I need the dry can for the pump motor of a pool cleaner. It works 1.8 m deep, 18 kPa, and is replaced as a sealed unit.

Datum: the shaft's axis at mid-length.

- Caps close both ends at 44 mm. Each enters 10 mm with a 60 mm spigot, and seals on a 2.5 mm O-ring that lies 2.2 to 5.3 mm deep on a 60 mm land. Four 2.9 mm screws sit 18.5 mm above and below the axis, 33.3 to the sides.
- The motor, 50 mm in diameter and 52 long, bolts by its end at +14: an 18 mm pilot, and two M3 screws 12.5 mm to the sides.
- A 55 mm round board lies at +23.5, on two 2.9 mm screws 21.5 mm to the sides.
- The 7 mm lead enters from straight above, through a 15.6 mm hole in the lid, 42 mm up. Its cores must be potted.
- The lid's four posts, for 3.5 mm screws, end 4 mm above the axis, at ±20 along and ±42 across.

Motor and board give off about 8 W. 20,000 a year.

Everything inside is round and goes in along the shaft, so the housing is a can open at both ends with a bulkhead between motor and board. PBT-GF30 takes up little water and stays stiff round the seals. One core from each end forms a chamber, with its draft; the wall is 2.4 to 3 mm, thin enough to pass the heat to the water through resin.

The 2.5 mm bulkhead stands at +14. It has the pilot bore, the motor's screw holes, two posts for the board and two openings for wires.

Each mouth has a 63.8 mm bore for the O-ring: 1.9 mm over the 60 mm land, which squeezes the 2.5 mm cord by 24%. A 20° lead-in, carried on through the screw lugs, keeps the ring from being cut.

A 15 mm neck rises to the lid's hole. Its 11 mm cup holds the potting, and only two 1.6 mm holes lead on, so the resin stays put. The four mounting ears are slotted outward, which takes up shrinkage.

The model, in FreeCAD:

```python
"""Motor housing. Built along z, with x up: a sealed can with a bulkhead between motor and board."""

import math
import FreeCAD as App
import Part
from FreeCAD import Vector

SIDES = (-1, 1)
WALL = 2.5
ROOT_R = WALL / 2
SMALL_PILOT = 2.3
SMALL_BOSS = 6.5
LARGE_CLEAR = 4
CROWN_Z = 234
PUMP_Z = 192
CAN_X = 44
CAN_R = 32.5
CAN_BORE = 30.1
RIM_OUT = 34.7
GLAND_R = 31.9
GLAND_DEPTH = 5.3
GLAND_MOUTH_R = 32.7
GLAND_LEAD = 2.2
BULKHEAD_X = 14
PILOT_D = 18
STATOR_R = 25
STATOR_SCREW_Y = 12.5
CAP_SCREWS = [(up * 18.5, side * 33.3) for up in SIDES for side in SIDES]  # up and across from the shaft
LUG_CORES = [(up * 19.4, side * 29.3) for up in SIDES for side in SIDES]
MOUNTS = [(x * 20, y * 42) for x in SIDES for y in SIDES]
EAR = 4
NECK_D = 15
POT_D = 11
POT_Z = 224
BOARD_X = 23.5
BOARD_SCREW_Y = 21.5
SOCKET_PITCH = 2.5
WIRE_D = 1.5

AXIS = Vector(0, 0, 1)


def outline(*corners):
    return Part.makePolygon([Vector(*corner) for corner in corners + corners[:1]])


def half_section(*corners):
    """r, z corners of a round piece."""
    return Part.Face(outline(*[(r, 0, z) for r, z in corners]))


def tongue(start, tip, end, *corners):
    """A face with one round end, through start, tip and end, closed by the corners."""
    arc = Part.Arc(Vector(*start), Vector(*tip), Vector(*end)).toShape()
    sides = Part.makePolygon([Vector(*p) for p in (end, *corners, start)])
    return Part.Face(Part.Wire([arc] + sides.Edges))


def pegs(d, z0, z1, places, draft=0.7):
    """Round posts or core pins along z: d across at z1, growing by their draft toward the root at z0."""
    height = abs(z1 - z0)
    root, way = d / 2 + height * math.tan(math.radians(draft)), Vector(0, 0, math.copysign(1, z1 - z0))
    return [Part.makeCone(root, d / 2, height, Vector(x, y, z0), way) for x, y in places]


def pilots(d, mouth, floor, places):
    """Drafted holes for thread-forming screws: d across where the thread grips, 5 below the mouth."""
    return pegs(d - 2 * (abs(floor - mouth) - 5) * math.tan(math.radians(0.55)), mouth, floor, places, 0.55)


def rod(d, start, end):
    way = Vector(*end) - Vector(*start)
    return Part.makeCylinder(d / 2, way.Length, Vector(*start), way)


def motor_bore(z):
    """The radius of the motor's drafted chamber."""
    return CAN_BORE - 0.6 * (z - GLAND_DEPTH + CAN_X) / (BULKHEAD_X - GLAND_DEPTH + CAN_X)


def board_bore(z):
    """The radius of the board's drafted chamber."""
    return CAN_BORE - 0.3 * (CAN_X - GLAND_DEPTH - z) / (CAN_X - GLAND_DEPTH - BULKHEAD_X - WALL)


def chamber(floor, r, end):
    """The space from the bulkhead to one end of the can, with the O-ring's gland and lead-in."""
    gland = [(CAN_BORE, GLAND_DEPTH), (GLAND_R, GLAND_DEPTH), (GLAND_R, GLAND_LEAD), (GLAND_MOUTH_R, 0), (0, 0)]
    space = half_section((0, floor), (r, floor), *[(x, end * (CAN_X - depth)) for x, depth in gland]).revolve(Vector(), AXIS, 360)
    return space.makeFillet(ROOT_R, [e for e in space.Edges if e.Length > 100 and abs(e.CenterOfMass.z - floor) < 0.01])


def core_holes(start, end):
    """The ways of the lead's two cores, close enough to keep the resin in its cup."""
    return [rod(WIRE_D + 0.1, (start, side * SOCKET_PITCH / 2, 0), (end, side * SOCKET_PITCH / 2, 0)) for side in SIDES]


def fillet_root(shape, centre):
    """Round the foot of the piece that stands on the can's outside at centre."""
    edges = [e for e in shape.Edges if e.Vertexes and all(
        abs(math.hypot(v.X, v.Y) - CAN_R) < 0.01 and (v.Point - centre).Length < 8 for v in e.Vertexes)]
    return shape.makeFillet(ROOT_R, edges)


wall = BULKHEAD_X + WALL
rim = [(0, 0), (RIM_OUT, 0), (RIM_OUT, GLAND_DEPTH + 0.5), (CAN_R, GLAND_DEPTH + 4)]
can = half_section(*[(r, depth - CAN_X) for r, depth in rim], *[(r, CAN_X - depth) for r, depth in rim[::-1]]).revolve(Vector(), AXIS, 360)
can.rotate(Vector(), AXIS, 55)  # the seam runs under a lug

lugs = []
for x, y in CAP_SCREWS:
    for z in (-CAN_X, CAN_X - 12):
        lug = tongue((x - 3.3, y, z), (x, y + math.copysign(3.3, y), z), (x + 3.3, y, z), (x + 3.5, y * 0.7, z), (x - 3.5, y * 0.7, z))
        lugs.append(lug.extrude(Vector(0, 0, 12)))
can = can.multiFuse(lugs).removeSplitter()

# the O-ring's lead-in runs on through the lugs
can = can.cut([
    chamber(BULKHEAD_X, motor_bore(BULKHEAD_X), -1),
    chamber(wall, board_bore(wall), 1),
    Part.makeCylinder(PILOT_D / 2, WALL, Vector(0, 0, BULKHEAD_X)),
])

for z, y in MOUNTS:  # slotted ears
    side = math.copysign(1, y)
    length = abs(y) + 6.5 - CAN_R
    ends = []
    for along in (0, length):
        inset = along * math.tan(math.radians(0.6))
        low, high, half, out = -0.07 + inset, EAR + 0.07 - inset, 7 - inset, side * (CAN_R - 1.5 + along)
        ends.append(outline((low, out, z - half), (high, out, z - half), (high, out, z + half), (low, out, z + half)))
    can = can.fuse(Part.makeLoft(ends, True, True))
    can = fillet_root(can, Vector(EAR / 2, side * CAN_R, z))
    r = LARGE_CLEAR / 2
    slot = tongue((-1, y, z - r), (-1, y - side * r, z), (-1, y, z + r), (-1, y + side * 6, z + r + 0.1), (-1, y + side * 6, z - r - 0.1))
    can = can.cut(slot.extrude(Vector(EAR + 2, 0, 0)))

can = can.fuse(rod(NECK_D, (CAN_BORE + 0.5, 0, 0), (CROWN_Z - PUMP_Z, 0, 0)))
can = fillet_root(can, Vector(CAN_R, 0, 0))
can = can.cut([rod(POT_D, (POT_Z - PUMP_Z, 0, 0), (CROWN_Z - PUMP_Z, 0, 0)), *core_holes(STATOR_R, POT_Z - PUMP_Z)])  # cup for the resin

posts = [(0, side * BOARD_SCREW_Y) for side in SIDES]
can = can.multiFuse(pegs(SMALL_BOSS, wall, BOARD_X, posts))
holes = pilots(SMALL_PILOT, BOARD_X, BULKHEAD_X, posts)
holes += [rod(3.4, (0, side * STATOR_SCREW_Y, BULKHEAD_X), (0, side * STATOR_SCREW_Y, wall)) for side in SIDES]
for end in SIDES:
    holes += pilots(SMALL_PILOT, end * CAN_X, end * (CAN_X - 12), CAP_SCREWS) + pegs(2.6, end * CAN_X, end * (CAN_X - 10), LUG_CORES)
for x in (26.3, -23.5):  # ways for the wires
    way = Part.makeBox(5, 8, WALL + 2 * ROOT_R, Vector(x - 2.5, -4, BULKHEAD_X - ROOT_R))
    holes.append(way.makeFillet(2, [e for e in way.Edges if e.BoundBox.ZLength > 1]))
can = can.cut(holes)

result = can
Part.show(result)
```
